The slider lets a toggle clamp suit the work's thickness. It runs up to 13 mm along a 7.96 mm rod, pushing a pack of lock plates, until a cam lands on it and tilts them.

Lengths run forward from its pushing face at the front of the stroke, heights from the rod's axis.
- Plates: from 8.5 mm below to 11.8 mm above. They must be pushed square, then tilt up to 4 degrees, tops backward.
- Fixed stop bar across the frame: 4.4 to 8.9 mm forward, top 4.25 mm below. It ends the stroke both ways.
- Cam, 6 mm thick: 4 mm pin at 5.9 forward, 16 up. Its flat sole, 12 to 24 forward, lands 5.5 up, with a net 5,700 × sin 18° = 1.8 kN downward.

Room: walls 13.6 mm apart. A link's boss comes to 3.9 mm ahead of the pin, and its eyes down to 4 mm above the axis, 24 forward.

50,000 a year, for 200,000 oily strokes.

One piece has to guide, push, carry the cam and stop at both ends. That means a cross bore, a fork and a notch, which would take several milling set-ups on 50,000 a year. I have it metal injection moulded in 42CrMo4, with 0.25 degrees of draft, then reamed and hardened against wear.

- The notch underneath is 17.5 mm long. Over the 4.5 mm bar that leaves the 13 mm stroke, and a 5 mm lug at the front makes the second stop.
- The rear face is flat above the rod's axis, to keep the plates square. Below, it leans away by 6.7 degrees, so the plates' lower ends have room for their 4 degrees.
- Two ears, 6.3 mm apart, hold the cam's pin. They reach 3.6 mm ahead of its centre, just clear of the link's boss.
- The floor ahead of the ears lies 5.5 mm above the axis, where the cam's sole lands.
- The nose is only 2.7 mm above the axis, which leaves 1.3 mm under the link's eyes.

The part in CadQuery (millimetres):

```python
"""Slider, at the front of its stroke. x runs backward, with the pushing face at 46.9; z runs up, with the rod's axis at 31.5."""

import cadquery as cq

STRIP = 2.5
ARM_GAP = 8.2
ARM_HALF = ARM_GAP / 2 + STRIP
CAM_PIVOT = (41, 47.5)
CAM_PIN_D = 4
ROD_Z = 31.5
STOP_BAR = (38, 42.5)
PLATE_Z = (23, 43.3)
PLATE_R = 4.5
LOCK_X, LOCK_PUSH = 48, 1.1  # the landed cam's heel, and how far it stands beyond the slider
STROKE = 13  # for work 5 to 41 high at full reach
SLIDER_BORE, SLIDER_LOW, SLIDER_NOTCH, SLIDER_NOSE, SHELF_X, SHELF = 8.1, 24.8, 29.5, 34.2, 29.5, 37
LUG_L = 5
EYE_R = 3.6
FORK_GAP = 6.3
MIM_DRAFT = 0.25
SLIDER_X, SLIDER_END, EAR_X, EAR_TOP = STOP_BAR[0] - STROKE - LUG_L, LOCK_X - LOCK_PUSH, CAM_PIVOT[0] - EYE_R, CAM_PIVOT[1] + EYE_R
SLIDER = [(SLIDER_X, SLIDER_LOW - 1), (SLIDER_X + LUG_L, SLIDER_LOW - 1), (SLIDER_X + LUG_L, SLIDER_NOTCH, 1), (STOP_BAR[1], SLIDER_NOTCH, 1),
          (STOP_BAR[1], SLIDER_LOW - 1), (SLIDER_END - 0.9, SLIDER_LOW - 1), (SLIDER_END, ROD_Z), (SLIDER_END, PLATE_Z[1] + 0.7, 3), (CAM_PIVOT[0] + 2.7, EAR_TOP, 3.5),
          (EAR_X, EAR_TOP, 3.5), (EAR_X, SHELF + 0.5, 1.5), (SHELF_X, SHELF + 0.5, 0.4), (SHELF_X, SLIDER_NOSE, 1), (SLIDER_X, SLIDER_NOSE, 0.8)]


def outline(corners):
    points = [corner[:2] for corner in corners]
    sketch = cq.Sketch().polygon(points + points[:1])
    for x, y, *radius in corners:
        if radius:
            sketch = sketch.reset().vertices(cq.selectors.NearestToPointSelector((x, y, 0))).fillet(radius[0])
    return sketch.reset()


def mirrored(half):
    return half + [(-x, *rest) for x, *rest in half[::-1]]


def fork_gap(root, way):
    """The cam's room between two cheeks, from the height root up (1) or down (-1)."""
    return cq.Workplane("XY", origin=(0, 0, root)).rect(150, FORK_GAP).extrude(way * 40, taper=-MIM_DRAFT)


bore = SLIDER_BORE

section = (
    cq.Workplane("YZ")
    .placeSketch(outline(mirrored([(ARM_HALF, SLIDER_LOW, PLATE_R), (ARM_HALF, EAR_TOP + 1)])))
    .extrude(LOCK_X)
)
cam_pin = cq.Workplane("XZ").center(*CAM_PIVOT).circle(CAM_PIN_D / 2).extrude(ARM_HALF + 1, both=True)
rod = cq.Workplane("YZ").center(0, ROD_Z).circle(bore / 2).extrude(LOCK_X)

result = (
    cq.Workplane("XZ")
    .placeSketch(outline(SLIDER))
    .extrude(ARM_HALF, taper=MIM_DRAFT)
    .mirror("XZ", union=True)
    .intersect(section)
    .cut(fork_gap(SHELF, 1))
    .cut(cam_pin)
    .cut(rod)
)
```
